In a fenced robot cell, a short toothed belt runs between two pulleys, one above the other, in front of a plate. Cover it, so that loose cables, sleeves and tools stay out of it.

From the plate's back and the lower shaft's axis:

- Plate: 76 mm wide, 12 mm thick. Both edges have M4 threads at mid-thickness, 25 and 70 mm above the lower shaft.
- Pulleys: 62 mm over their flanges, 120 mm apart, the upper one adjustable by 4 mm up and down. They reach 45 mm out from the plate's back.
- A fitter wants to see both pulleys turn with the cover on.
- It comes off without touching the belt.
- Someone may lean on it with 100 N.

Yearly number: 100.

One sheet with two bends covers the front and both sides, so the cover is laser-cut from 3 mm 5052-H32 and bent at an inside radius of 3 mm.

The side wings lie against the plate's edges and take four M4 screws. They clear the pulley flanges by 38 − 31 = 7 mm. The front's inner face lies 51 mm out, 6 mm beyond the pulleys. Its ends are round and follow the belt.

Round each shaft a 20 mm hole and twelve teardrop openings show the pulley turning. They are too wide to keep fingers out, so the cover relies on the fence.

The fence does not hold back the robot's own cables, though. The wings run only from 10 to 110 mm above the lower shaft, and the belt meets its pulleys at 0 and 120 mm, where wings alone would leave 51 − 12 = 39 mm open between plate and front. Each end is therefore closed by a band of the same 3 mm sheet, rolled to an inside radius of 38 mm, with a straight 10 mm at both its ends to meet the wings. It is welded to them and to the front, whose round ends have the band's outside radius of 41 mm. They are wider than the front between its bends, so a 6 mm slit frees each end of a bend, and is welded shut afterwards. Both bands stop 13 mm from the plate's back, 1 mm in front of the plate, and the upper one clears the raised pulley by 158 − 155 = 3 mm.

Between the two rings of openings 56 mm of sheet is solid. A 100 N push there, across 76 mm, gives 1.9 Nm and about 23 MPa.

The weakest places are the round ends, which stand out 51 mm beyond the wings. Level with the shaft, only 82 − 20 − 2 × 17 = 28 mm of the front is left. A 100 N push on the tip, 41 mm further out, gives 4.1 Nm, and would put about 98 MPa on the front alone. The sheet yields at about 190 MPa, but welding softens it beside the seams to some 65 MPa, so the bands must carry the ends. Their two walls, 3 mm thick and 38 mm deep, have 2 × 3 × 38² / 6 = 1444 mm³, and the same push, 51 mm beyond the wings, gives 5.1 Nm and about 4 MPa.

The model, in CadQuery:

```python
"""Transfer cover."""

import math
import cadquery as cq

CLEAR = {3: 3.4, 4: 4.5, 5: 5.5, 6: 6.6, 8: 8.4, 12: 12.2}
HOUSING_W = 68
TRANSFER_C = 120
PLATE_W = 76
PLATE_T = 12
GUARD_T = 3
GUARD_OUT = 85
GUARD_WING = (10, 110)
GUARD_WING_Z = 1
GUARD_BAND_Z = PLATE_T + 1  # the bands stop in front of the plate
GUARD_SCREWS = (25, 70)
VENT_HUB, VENT_N, VENT_R, VENT_D = 20, 12, (17, 28), (4, 8)


def vent_outline():
    (r0, r1), (d0, d1) = VENT_R, VENT_D
    lean = math.asin((d1 - d0) / 2 / (r1 - r0))
    (x0, y0), (x1, y1) = [(r - d / 2 * math.sin(lean), d / 2 * math.cos(lean)) for r, d in zip(VENT_R, VENT_D)]
    return (
        cq.Workplane("XY")
        .moveTo(x0, -y0)
        .lineTo(x1, -y1)
        .threePointArc((r1 + d1 / 2, 0), (x1, y1))
        .lineTo(x0, y0)
        .threePointArc((r0 - d0 / 2, 0), (x0, -y0))
        .close()
    )


def guard_bands():
    """Welded on, they close the round ends from one wing to the other."""
    height = face - GUARD_BAND_Z
    plane = cq.Workplane("XY", origin=(0, TRANSFER_C / 2, GUARD_BAND_Z))
    outer = plane.slot2D(TRANSFER_C + PLATE_W + 2 * GUARD_T, PLATE_W + 2 * GUARD_T, 90).extrude(height)
    inner = plane.slot2D(TRANSFER_C + PLATE_W, PLATE_W, 90).extrude(height)
    gap = plane.rect(2 * PLATE_W, GUARD_WING[1] - GUARD_WING[0]).extrude(height)
    return outer.cut(inner).cut(gap)


def guard_face():
    plane = cq.Workplane("XY", origin=(0, TRANSFER_C / 2, face))
    sheet = plane.slot2D(TRANSFER_C + PLATE_W + 2 * GUARD_T, PLATE_W + 2 * GUARD_T, 90).extrude(GUARD_T)
    room = (
        plane.pushPoints([(way * (PLATE_W / 2 + GUARD_T), 0) for way in (-1, 1)])
        .rect(4 * GUARD_T, GUARD_WING[1] - GUARD_WING[0])
        .extrude(GUARD_T)
    )
    sheet = sheet.cut(room)  # room for the bends
    vent = vent_outline().extrude(GUARD_T).val()
    for y in (0, TRANSFER_C):
        centre = cq.Workplane("XY", origin=(0, y, face))
        vents = centre.polarArray(0, 0, 360, VENT_N).eachpoint(lambda loc: vent.moved(loc), True)
        sheet = sheet.cut(centre.circle(VENT_HUB / 2).extrude(GUARD_T)).cut(vents)
    return sheet


def guard_wing():
    """Sheet bent at an inside radius of its thickness."""
    inside, outside = PLATE_W / 2, PLATE_W / 2 + GUARD_T
    bend_x, bend_z = inside - GUARD_T, face - GUARD_T
    end = half - 2 * GUARD_T
    return (
        cq.Workplane("XZ", origin=(0, GUARD_WING[0], 0))
        .moveTo(inside, GUARD_WING_Z)
        .lineTo(outside, GUARD_WING_Z)
        .lineTo(outside, bend_z)
        .tangentArcPoint((bend_x, face + GUARD_T), relative=False)
        .lineTo(end, face + GUARD_T)
        .lineTo(end, face)
        .lineTo(bend_x, face)
        .tangentArcPoint((inside, bend_z), relative=False)
        .close()
        .extrude(-(GUARD_WING[1] - GUARD_WING[0]))
    )


half, face = PLATE_W / 2 + GUARD_T / 2, GUARD_OUT - HOUSING_W / 2
wing = guard_wing()
screws = (
    cq.Workplane("YZ", origin=(0, 0, PLATE_T / 2))
    .pushPoints([(y, 0) for y in GUARD_SCREWS])
    .circle(CLEAR[4] / 2)
    .extrude(PLATE_W, both=True)
)
cover = guard_face().union(guard_bands()).union(wing).union(wing.mirror("YZ")).cut(screws)

result = cover
```
